A quadcopter motor needs a shaft that carries its rotor and centres the propeller. Heights are from the underside of the motor's base.

- Bearings of 3 mm bore lie at 0 to 2.5 mm and 6.8 to 9.3 mm. The shaft must slide out of them for repair.
- Brass washers, 0.3 mm thick, lie under the lower bearing and on the upper one.
- A DIN 6799 clip, size 1.9 and 0.5 mm thick, retains the lower washer.
- The rotor's hub has a 2.00 mm bore from 9.6 to 13.3 mm, with a 0.2 mm chamfer at its lower end, and must not slip.
- The propeller centres on a 1.5 mm pin and needs about 3 mm of it above the hub.
- There is free space to 4 mm below the base.
- Loads: 4 N upward, and a bending couple of 0.12 N m from fast turns.
- Speed to 51,800 rpm; damp air. Make 4,000 a year.

Three diameters follow from the neighbours. The journal is 2.995 mm, which slides in the bearings. The hub's seat is 2.01 mm, for a press of 0.01 mm. The pin is 1.5 mm and ends 3.2 mm above the hub. A short taper at the top of the seat leads it into the bore.

The shoulder at 9.6 mm stops the hub just above its washer. Bending is worst there, on the thin side: 120 / (π × 2.01³ / 32) = 151 MPa. It reverses with every turn of the shaft, and a sharp inner corner at the shoulder would raise it about threefold, to some 450 MPa. Hardened 420 stainless steel lasts under roughly 600 MPa of such bending, so that margin would be thin. This corner therefore has a radius of 0.15 mm, which the chamfer in the hub's bore clears; the peak is then about 1.8 × 151 = 272 MPa, less than half of what the steel bears. The steel also resists wear in the bearings and rusts little in damp air.

The clip's groove is 0.55 mm wide and begins right under the lower washer. It lies outside the bearings, so it carries thrust but no bending. The shaft ends at -2 mm, which leaves 1.15 mm of shaft behind the groove.

It is turned with an allowance, hardened, and then ground to size.

The part in CadQuery (millimetres):

```python
"""Shaft."""

import cadquery as cq

BEARING_BORE = 3
STATOR_H = 4
STATOR_Z = 5.3
TUBE_TOP = STATOR_Z + STATOR_H
SHIM_T = 0.3
BELL_Z = TUBE_TOP + SHIM_T
BELL_HUB_Z = 13.3
BELL_BORE = 2
PROP_PIN_D = 1.5
SHAFT_TOP = 16.5
SHAFT_D, SHAFT_SEAT_D, SHAFT_END = BEARING_BORE - 0.005, BELL_BORE + 0.01, -2
SHAFT_TAPER = (0.1, 0.6)  # the lead-in of the press seat, below the hub's face
SHOULDER_R = 0.15  # in the corner where bending is worst; the 0.2 chamfer in the hub's bore clears it
CLIP_GROOVE_D = 1.9
CLIP_GROOVE_W = 0.55
LEAD_IN = 0.2


def revolved(profile):
    """A round piece from its half section (radius, z)."""
    return cq.Workplane("XZ").polyline(profile).close().revolve(360, (0, 0, 0), (0, 1, 0))


journal, seat, pin, groove = SHAFT_D / 2, SHAFT_SEAT_D / 2, PROP_PIN_D / 2, CLIP_GROOVE_D / 2
shaft = revolved([
    (0, SHAFT_END),
    (journal - LEAD_IN, SHAFT_END),
    (journal, SHAFT_END + LEAD_IN),
    (journal, -SHIM_T - CLIP_GROOVE_W),
    (groove, -SHIM_T - CLIP_GROOVE_W),
    (groove, -SHIM_T),
    (journal, -SHIM_T),
    (journal, BELL_Z),
    (seat, BELL_Z),
    (seat, BELL_HUB_Z - SHAFT_TAPER[1]),
    (pin, BELL_HUB_Z - SHAFT_TAPER[0]),
    (pin, SHAFT_TOP - LEAD_IN),
    (pin - LEAD_IN, SHAFT_TOP),
    (0, SHAFT_TOP),
])
seat_edges = shaft.edges("%CIRCLE").filter(lambda e: abs(e.radius() - seat) < 0.01)
shaft = seat_edges.sort(lambda e: e.Center().z)[0].fillet(SHOULDER_R)

result = shaft
```
